Outer half of a toy robot's left foot, housing its drive. Datum: ankle axis on the foot's middle plane; mm; floor 38 down.
- Inner half: 2.2 screws at 61 ahead/20 down, 32.6 back/27 down, 10 back/4.6 up.
- Shin: surrounds the ankle, swings 10 degrees each way on a 3 pin. Its inside face, the end of a 6.4 boss round the pin, is 11.7 out; its hub disc, radius 13.6, starts 20.5 out.
- Leg link: 3 pin, 22 ahead/2 up, ending 8.5 out; link face 0.2 inside the plane. Link and motor leads leave upward.
- Gearcase: 13.2 out, with two 3 mm pegs, 3.5 long, at 7 ahead/27.8 down and 17.8 ahead/11 down.
- Wheel: 28 diameter, 13 back/24 down, 13.5 to 19 out.
- Roller: 18 diameter, 49 ahead/29 down, to 18 out; 3 pin ends 22.5 out.
- Toe trim: two 2.9 pegs on the seam, 26 and 18 down.
- Load: 50 N sideways at the sole.
- 100,000 yearly; dusty floors.

Pins, rollers and gearcase all lie across the foot, so this half closes over them from the side. It is an ABS moulding with 1.8 mm walls.

A tower rises inside the shin and takes the ankle pin in a 6.4 mm boss, with 0.12 mm of play. Over a plain top the shin's own boss would have no room to turn: at 11.7 mm out its lower edge and that top would both lie 3.2 mm below the axis. The top is therefore relieved to a 7 mm circle round the axis, from 11.5 mm out, which gives 0.3 mm and leaves about 1.4 mm of wall. The link's pin is held by the other half and only slips into this one, in a 3.1 mm hole, so the halves close easily. Two sockets locate the gearcase by its pegs.

The block that takes the roller's pin is 5.6 mm wide. Solid behind the pin, it would be three times the wall, and the flank would sink there. A slot 2 mm wide is therefore cored into it from its inner end, through the pin's hole: from 1 mm above the pin's axis down to the sole's inner face, and outward to the flank's. That leaves 1.8 to 1.9 mm all round, and the step beside the slot, 22.7 mm out, still stops the pin. Legs as thick as the wall may still show as faint lines, low on the flank; legs of 1.1 mm would not, but they would leave only 0.5 mm beside the pin's hole.

The sole is 3.5 mm above the floor. Its wheel window is 24.8 mm long, which leaves about 1.4 mm at each end where the wheel passes the sole's inner face. The window opens at the parting, so no side core is needed. The flank is cut away round the shin's hub disc.

The two rear screw bosses are tied to the wall behind them. Raised panels 1.5 mm high form the armour, with a ridge of 2.2 mm and a toe of 0.8 mm.

CAD program (CadQuery, mm):

```python
"""Left outer foot. X runs backward, Y up and Z outward from the foot's middle plane.
The origin is on the floor, 15 ahead of the ankle axis and 38 below it; LEG_X, FOOT_X and LINK_X count from the robot's middle."""

import math
import cadquery as cq

WALL = 1.8
DRAFT = 1.0  # bosses, ribs and bores
SKIN_DRAFT = 2.0  # outer faces at the parting
STEP_DRAFT = 3.0  # edges of raised panels
SHUT_DRAFT = 3.0  # edges of windows, where cavity and core shut on each other
CORNER_R = WALL / 2
CREASE = 20  # faces that turn by more than this make a corner
PAST = 3  # a lofted half runs this far past its parting before it is trimmed
DEEP = 62  # past the outer face of any half shell
PANEL_TOP = 36  # past the outer face of the raised panels
PLAY = 0.2  # running fits
PEG_D = 3
SMALL_SCREW = (2.2, 6.5, 4.2, 1.83, 1.75, 2.5, 4.6, 4.8)
SPIGOT = 0.8  # a boss enters the well that faces it by this much
LEG_X = 41  # parting of the shin
FOOT_X = 43.5  # parting of the foot
ANKLE = (15, 38)
LINK_OFFSET = (-22, 2)  # short side of each leg's parallelogram; the body's weight lies between its ends and keeps their play closed
LINK_FOOT = (ANKLE[0] + LINK_OFFSET[0], ANKLE[1] + LINK_OFFSET[1])
PIN_D = 3
PIN_PLAY, PIN_SLIP = 0.12, 0.1  # a steel pin runs in a hole, and slips into the half that takes it last
PIN_HOLE = PIN_D + PIN_PLAY
PIN_BOSS = 6.4
LONG_PIN_L, LINK_PIN_L = 45, 24
SOLE_Z = 3.5
FOOT_ROWS = [
    (-56, 7.5, (7.8, 9), (11.5, 11.5), (17, 11), (21.5, 8.5), (24, 4.3), 24.6),
    (-53, 4.2, (4.6, 14.5), (10, 18.5), (19.5, 17), (26.5, 12.5), (30, 6.5), 30.8),
    (-46, SOLE_Z, (4, 22), (10, 26), (22, 23), (30.5, 17), (35.3, 8.5), 36.5),
    (-35, SOLE_Z, (4, 27.5), (10, 30.5), (23, 26.5), (32.5, 19.5), (38.3, 10), 39.8),
    (-23, SOLE_Z, (4, 29), (10, 31.5), (23, 28.3), (32.5, 21.5), (37.6, 11), 38.8),
    (-10, SOLE_Z, (4, 29.5), (10, 31.5), (23, 28.5), (31, 22), (35.5, 12), 36.3),
    (14, SOLE_Z, (4, 29.5), (10, 31.5), (22, 28), (30.3, 22), (34.8, 12), 35.6),
    (35, SOLE_Z, (4, 27), (10, 29), (21, 26.3), (29.3, 21.5), (34, 12), 34.8),
    (45, SOLE_Z, (4, 21.5), (10, 23.5), (18, 21.5), (24.5, 17), (28.3, 9), 29.2),
    (52.5, 4.5, (4.8, 12.5), (9.5, 14.5), (14, 13.5), (17, 10.5), (19, 5.5), 19.5)]
FOOT_STEP, TOE_STEP = 1.5, 0.8  # heights of the armour on the foot
FOOT_PANELS = [
    [(-43, 42), (-42, 33), (-37, 28.5), (-24, 25.5), (-14, 13.5), (27, 14.5), (29.5, 16), (20, 28), (2, 28.5), (-15, 33.3), (-27, 35.5), (-33, 42)],
    [(30, 12.5), (41, 16), (47.5, 17.5), (41, 27.5), (33, 30.5), (22.5, 28.5), (32, 16.5)],
    [(-29, 7), (48, 7), (48, 12.5), (31, 9.8), (-22, 10.8), (-29, 8.4)]]
FOOT_RIDGE = [(-22, 29.6), (-10.5, 16.2), (24.5, 17), (20, 21.5), (-4, 21.5), (-16.5, 30.8)]
TOE_DOME = [(-60, 9.5), (-49.5, 9.5), (-48, 12), (-46.5, 20), (-47, 28), (-49, 37), (-60, 37)]
INSTEP = ([(-36, 33), (-33.5, 41), (-29, 42.8), (-21, 42.8), (-18, 33)], 14.5, 2.5)  # outline, half width, chamfer
TOE_PEGS = (12, 20)  # heights
TOWER = [(-13.4, 28), (-12.6, 43), (-2.5, 53.7), (12, 53.7), (28.7, 47), (31.3, 28)]  # stands inside the shin
TOWER_HALF = 14
TOWER_SLOT = (-10.8, 41, 12.8, 56)
FOOT_SCREWS = [(-46, 18), (47.6, 11), (25, 42.6)]
HUB_R = 13.6
HUB_IN = 23
WHEEL_D = 28
WHEEL_W = 5.5
WHEEL_IN = 13.5
AXLE = (28, WHEEL_D / 2)
ROLLER_D = 18
ROLLER_OUT = 18
ROLLER = (-34, ROLLER_D / 2)
WHEEL_WINDOW, ROLLER_WINDOW = 12.4, 8.9  # half lengths of the openings in the sole
CASE_HALF = 13.2
CASE_PEGS = [(8, 10.2), (-2.8, 27)]


def tan(degrees):
    return math.tan(math.radians(degrees))


def box_outline(x0, y0, x1, y1):
    return [(x0, y0), (x1, y0), (x1, y1), (x0, y1)]


def widened(points, by):
    """The polygon with every side moved outward."""
    ring = [cq.Vector(*p) for p in points]
    way = math.copysign(1, sum(a.cross(b).z for a, b in zip(ring, ring[1:] + ring[:1])))
    normals = [(b - a).normalized().cross(cq.Vector(0, 0, way)) for a, b in zip(ring, ring[1:] + ring[:1])]
    return [(p + (m + n) * (by / (1 + m.dot(n)))).toTuple()[:2] for p, m, n in zip(ring, normals[-1:] + normals[:-1], normals)]


def stack(levels):
    """A ruled loft through (z, polygon) levels."""
    rings = [[cq.Vector(x, y, z) for x, y in points] for z, points in levels]
    outlines = [rings[0], rings[-1]]
    for low, high in zip(rings, rings[1:]):
        outlines += [list(quad) for quad in zip(low, low[1:] + low[:1], high[1:] + high[:1], high)]
    faces = [cq.Face.makeFromWires(cq.Wire.makePolygon(outline, close=True)) for outline in outlines]
    return cq.Workplane(obj=cq.Solid.makeSolid(cq.Shell.makeShell(faces)))


def prism(points, z0, z1, draft=DRAFT, true_at=None, grow=0):
    """A polygon drawn from z0 to z1, narrowing by its draft; it has its true size at z0 or at true_at."""
    true_at = z0 if true_at is None else true_at
    return stack([(z, widened(points, grow - (z - true_at) * tan(draft))) for z in (z0, z1)])


def turned(profile, spot):
    """A revolve of (radius, z) points about the pull."""
    return (cq.Workplane("XZ").polyline(profile).close().revolve(360, (0, 0, 0), (0, 1, 0))
            .rotate((0, 0, 0), (0, 0, 1), 37).translate((*spot, 0)))


def post(spot, d, z0, z1, draft=DRAFT / 2):
    """A round boss or bore of diameter d at z0 that narrows toward z1; a negative draft widens it."""
    return turned([(0, z0), (d / 2, z0), (d / 2 - abs(z1 - z0) * tan(draft), z1), (0, z1)], spot)


def bore(spot, d, mouth, floor):
    """A cored hole of diameter d at its floor, drafted toward its mouth."""
    return post(spot, d, floor, mouth, -DRAFT / 2)


def seat(spot, d, mouth, floor, lead=0.35):
    """A straight hole for a steel pin, with a lead-in at its mouth."""
    return turned([(0, mouth - 0.1), (d / 2 + lead + 0.1, mouth - 0.1), (d / 2, mouth + lead), (d / 2, floor), (0, floor)], spot)


def grown(rows, grow):
    """The rows of a surface that lies grow outside the given one."""
    out = []
    for k, (station, points) in enumerate(rows):
        (s0, before), (s1, after) = rows[max(k - 1, 0)], rows[min(k + 1, len(rows) - 1)]
        sides = [cq.Vector(*b) - cq.Vector(*a) for a, b in zip(points, points[1:])]
        normals = [cq.Vector(-e.y, e.x, 0).normalized() for e in sides]
        spread = [cq.Vector(*b) - cq.Vector(*a) for a, b in zip(before, after)]
        slopes = [math.atan(n.dot(p + q) / 2 / (s1 - s0)) for n, p, q in zip(normals, spread, spread[1:])]
        shift = {0: -1, len(rows) - 1: 1}.get(k, -sum(math.sin(a) * e.Length for a, e in zip(slopes, sides)) / sum(e.Length for e in sides))
        moves = [n * (grow * min((1 + shift * math.sin(a)) / math.cos(a), 2)) for n, a in zip(normals, slopes)]
        inner = [(p + q) * (1 / (1 + m.dot(n))) for p, q, m, n in zip(moves, moves[1:], normals, normals[1:])]
        ends = [cq.Vector(moves[i].dot(normals[i]) / normals[i].x, 0, 0) for i in (0, -1)]
        out.append((station + grow * shift, [(cq.Vector(*p) + m).toTuple()[:2] for p, m in zip(points, [ends[0], *inner, ends[1]])]))
    return out


def eased(rows, step=5):
    """Rows at even steps, on curves that pass through the given ones and never overshoot them."""
    flat = [(s, *(v for p in points for v in p)) for s, points in rows]
    spans = [max(math.hypot(b[0] - a[0], v - u) for u, v in zip(a[1:], b[1:])) for a, b in zip(flat, flat[1:])]
    rates = [[(v - u) / h for u, v in zip(a, b)] for a, b, h in zip(flat, flat[1:], spans)]
    slopes = [rates[0], *([2 * p * q / (p + q) if p * q > 0 else 0 for p, q in zip(a, b)] for a, b in zip(rates, rates[1:])), rates[-1]]
    out, count = [], min(max(round(sum(spans) / step), 8), 32)
    for i in range(count):
        s, k = i * sum(spans) / (count - 1), 0
        while k < len(spans) - 1 and s > spans[k]:
            s, k = s - spans[k], k + 1
        t, h = s / spans[k], spans[k]
        row = [(1 + 2 * t) * (1 - t) ** 2 * a + t * (1 - t) ** 2 * h * p + t * t * (3 - 2 * t) * b + t * t * (t - 1) * h * q
               for a, b, p, q in zip(flat[k], flat[k + 1], slopes[k], slopes[k + 1])]
        out.append((row[0], list(zip(row[1::2], row[2::2]))))
    return out


def hull(rows, grow=0, end_draft=SKIN_DRAFT):
    """Half a sculpted body, lofted along X through rows of (station, [(across, depth), ...]).
    Each row runs from parting to parting: a straight sole, a crease, and a smooth flank."""
    rows = eased(grown(rows, grow) if grow else rows)
    last, wires = len(rows[0][1]) - 1, []
    lengths = [sum(math.dist(p[i], p[i + 1]) for _, p in rows) / len(rows) for i in range(1, last)] + [PAST]
    parameters = [sum(lengths[:n]) for n in range(len(lengths) + 1)]
    for station, points in rows:
        tilt = tan(end_draft) * (2 * (station - rows[0][0]) / (rows[-1][0] - rows[0][0]) - 1)

        def spot(across, depth):
            return cq.Vector(station - depth * tilt, across, depth)

        p, q = points[:2]
        start = spot(p[0] + (p[0] - q[0]) * PAST / max(q[1], 1), -PAST)
        end = spot(points[-1][0] + PAST * tan(SKIN_DRAFT) / 2, -PAST)
        wires.append(cq.Wire.assembleEdges([
            cq.Edge.makeLine(start, spot(*q)),
            cq.Edge.makeSpline([*(spot(*p) for p in points[1:]), end], parameters=parameters),
            cq.Edge.makeLine(end, start)]))
    return cq.Workplane(obj=cq.Solid.makeLoft(wires))


def sided(table):
    """Rows from lines of (station, first edge, (across, depth), ..., last edge)."""
    return [(s, [(first, 0), *points, (last, 0)]) for s, first, *points, last in table]


def gathered(*bodies):
    """Several bodies on one stack, to be joined or cut in one go."""
    return cq.Workplane().newObject([body.val() for body in bodies])


def rounded(body, radius, where, crease=CREASE):
    """The solid with a radius on every sharp edge whose middle lies where it is wanted."""
    faces = body.faces().vals()

    def sharp(edge):
        middle = edge.positionAt(0.5)
        if not where(middle):
            return False
        normals = [face.normalAt(middle) for face in faces if any(edge.isSame(e) for e in face.Edges())]
        return math.degrees(normals[0].getAngle(normals[-1])) > crease

    return body.edges().filter(sharp).fillet(radius)


def coved(room, radius=CORNER_R):
    """A hollow of a half shell with its edges rounded: they are the inside corners of the walls round it."""
    return rounded(room, radius, lambda p: p.z > 0)


def panels(outlines, skin, true_at, z0=-1):
    """Raised panels: the outlines, drawn along the pull as far as a grown skin."""
    return gathered(*(prism(o, z0, PANEL_TOP, STEP_DRAFT, true_at).intersect(skin) for o in outlines))


def boss(spot, size=SMALL_SCREW):
    """A screw boss that rises from the wall to the parting, and into the well that faces it."""
    return post(spot, size[6], -SPIGOT, DEEP, -DRAFT / 2)


def pilot(spot, depth, size=SMALL_SCREW):
    """The cored hole that the screw forms its thread in."""
    return turned([(0, -SPIGOT - 0.1), (size[4] / 2 + 0.35, -SPIGOT - 0.1), (size[4] / 2, -SPIGOT + 0.3),
                   (size[4] / 2 - depth * tan(DRAFT / 2), depth), (0, depth)], spot)


def bevelled(points, z0, z1, bevel):
    """A drafted block with a chamfer round its top."""
    lean = (z1 - z0) * tan(SKIN_DRAFT)
    return stack([(z0, points), (z1 - bevel, widened(points, -lean)), (z1, widened(points, -lean - bevel))])


def bevelled_room(points, z0, z1, bevel, grow):
    """The hollow of a bevelled block, with a radius behind the chamfer."""
    return rounded(prism(points, z0, z1 + grow, SKIN_DRAFT, grow=grow), max(bevel + grow / 4, -grow / 2), lambda p: abs(p.z - z0) > 1)


def foot_skin(grow=0):
    return hull(sided(FOOT_ROWS), grow)


def cheek(side):
    """Outer face of the tower on that side of the foot."""
    return LEG_X - FOOT_X + side * TOWER_HALF


def tower(grow=0):
    return prism(TOWER, -PAST, cheek(1) + grow, DRAFT, 0, grow)


def foot_body():
    return foot_skin().union(gathered(bevelled(INSTEP[0], 1 - PAST, INSTEP[1], INSTEP[2]), tower()))


def foot_room():
    return coved(foot_skin(-WALL)).union(gathered(bevelled_room(INSTEP[0], 1 - PAST, INSTEP[1], INSTEP[2], -WALL), coved(tower(-WALL))))


def foot_openings():
    """Windows for wheel and roller, the way for link and wires, and the seats of the toe cap."""
    windows = ((AXLE[0], WHEEL_WINDOW, WHEEL_IN + WHEEL_W + 0.6), (ROLLER[0], ROLLER_WINDOW, ROLLER_OUT + PLAY + 0.3))
    return gathered(
        *(prism(box_outline(y - reach, SOLE_Z - 2, y + reach, SOLE_Z + 2.3), -1, depth, SHUT_DRAFT, depth) for y, reach, depth in windows),
        prism(box_outline(*TOWER_SLOT), -1, 4, SHUT_DRAFT, 4),
        *(cq.Workplane("YZ", origin=(-60, z, 0)).circle(PEG_D / 2).extrude(7) for z in TOE_PEGS))


def hub_room():
    """The foot's flank gives way to the shin's hub."""
    return post(ANKLE, 2 * HUB_R + 1.2, LEG_X - FOOT_X + HUB_IN - 0.4, DEEP, -SHUT_DRAFT)


def boss_room():
    """The foot's top gives way to the shin's boss, which turns round the ankle pin just outside the tower."""
    return post(ANKLE, PIN_BOSS + 0.6, cheek(1), cheek(1) + 5, -DRAFT / 2)


def make_left_outer_foot():
    block = ROLLER_OUT + PLAY
    # cores out the block of the roller's pin as far as sole and flank; narrower than the pin, it leaves a step that stops it
    roller_slot = prism(box_outline(ROLLER[0] - 1, -2, ROLLER[0] + 1, ROLLER[1] + 1), block - 1, DEEP + 1, DRAFT / 2, LONG_PIN_L / 2 + PLAY)
    link_pin_end = cheek(-1) + 0.9 + LINK_PIN_L + PLAY
    inside = gathered(
        post(ANKLE, PIN_BOSS, cheek(1) - 4, cheek(1), -DRAFT),
        post(LINK_FOOT, PIN_BOSS, 0, cheek(1), -DRAFT),
        prism(box_outline(ROLLER[0] - 2.8, 0, ROLLER[0] + 2.8, ROLLER[1] + 2.8), block, DEEP, -DRAFT / 2).cut(roller_slot),
        *(post(p, PIN_BOSS - 0.8, CASE_HALF + 0.05, DEEP, -DRAFT / 2) for p in CASE_PEGS),
        *(boss(p) for p in FOOT_SCREWS),
        *(prism(box_outline(y, z - 1.9, y + 6, z + 1.9), 0, DEEP, -DRAFT / 2) for y, z in FOOT_SCREWS[1:]))  # tie the bosses to the wall behind them
    # all that lies beyond the parting
    slab = cq.Workplane("XY", origin=(0, 0, -90)).box(800, 800, 90, centered=(True, True, False))
    holes = gathered(
        hub_room(), boss_room(),
        seat(ANKLE, PIN_HOLE, cheek(1) - 4, cheek(1) + 0.3),
        seat(LINK_FOOT, PIN_D + PIN_SLIP, 0, link_pin_end),
        bore(ROLLER, PIN_HOLE, block - 1, LONG_PIN_L / 2 + PLAY),
        *(bore(p, PEG_D, CASE_HALF - 1, CASE_HALF + depth) for p, depth in zip(CASE_PEGS, (14, 8))))
    return (
        foot_body()
        .union(panels(FOOT_PANELS, foot_skin(FOOT_STEP), 24))
        .union(panels([FOOT_RIDGE], foot_skin(FOOT_STEP + 0.7), 28, z0=14))
        .union(panels([TOE_DOME], foot_skin(TOE_STEP), 12))
        .cut(foot_room().union(slab).cut(inside))
        .cut(foot_openings())
        .cut(holes)
        .cut(gathered(*(pilot(p, depth) for p, depth in zip(FOOT_SCREWS, (18, 16, 9)))))
    )


result = make_left_outer_foot()
```
